A plain shaft used twice in a small motorised kit car; one design must serve both places. Positions are measured across the car from its middle.

- As a crank shaft it turns at 55 rpm, dry, in 4.9 mm holes of beams centred at −36, −4 and +4 mm, each 7.8 mm wide. A recess 0.8 mm deep widens each hole at both faces of the beam.
- At +22 mm it carries a pulley, 3.8 mm wide, that must turn with it. A rod sweeps past the shaft's end from +24.2 mm outward.
- Loads there: 20 mN m, 1.8 N of belt pull at +22 mm and 2.9 N from the rod at +25.8 mm.
- As a tie it passes through beams centred at ±4 and ±28 mm.
- The system's profile is fixed: a cross, 4.7 mm over the tips, with 1.86 mm arms.
- A child pushes bushes and wheels along it by hand.
- Yearly need: 200,000.

From the beam at −36 mm to the pulley at +22 mm the shaft must span eight grid cells. At 63.8 mm it stands 0.3 mm out of that beam's outer face, reaches 3.5 mm into the pulley and still ends 0.6 mm short of the rod. As the tie, the same length ends flush with the outer beams.

The bending is worst at the edge of the bearing at +4 mm: 2.9 N × 18.7 mm + 1.8 N × 14.9 mm = 81 N mm. The cross has a section modulus of about 7 mm³, so the stress is about 12 MPa. Acetal carries that easily, and it runs dry in plastic holes.

It is injection moulded, parted lengthwise, so no draft runs along the shaft to spoil the grip of what slides on. Both ends have a 0.5 mm, 45° lead-in, so that a child finds the cross bores easily.

The part in CadQuery (millimetres):

```python
"""Axle 8, along x about its own middle, which lies at -8.3 mm across the car as the crank shaft and at 0 as the tie."""

import cadquery as cq

PITCH = 8
GAP = 0.1  # each piece stands this far inside its grid cell
AXLE_D = 4.7
AXLE_ARM = 1.86


def grid(studs):
    return studs * PITCH - 2 * GAP


def axle_nose(start, end):
    """The envelope that gives a cross axle along x its lead-in at both ends."""
    r = AXLE_D / 2
    return (
        cq.Workplane("XY")
        .polyline([(start, 0), (end, 0), (end, r - 0.5), (end - 0.5, r), (start + 0.5, r), (start, r - 0.5)])
        .close()
        .revolve(360, (0, 0, 0), (1, 0, 0))
    )


studs = 8

half = grid(studs) / 2
result = (
    cq.Workplane("XY")
    .box(2 * half, AXLE_D + 1, AXLE_ARM)
    .union(cq.Workplane("XY").box(2 * half, AXLE_ARM, AXLE_D + 1))
    .intersect(axle_nose(-half, half))
)
```
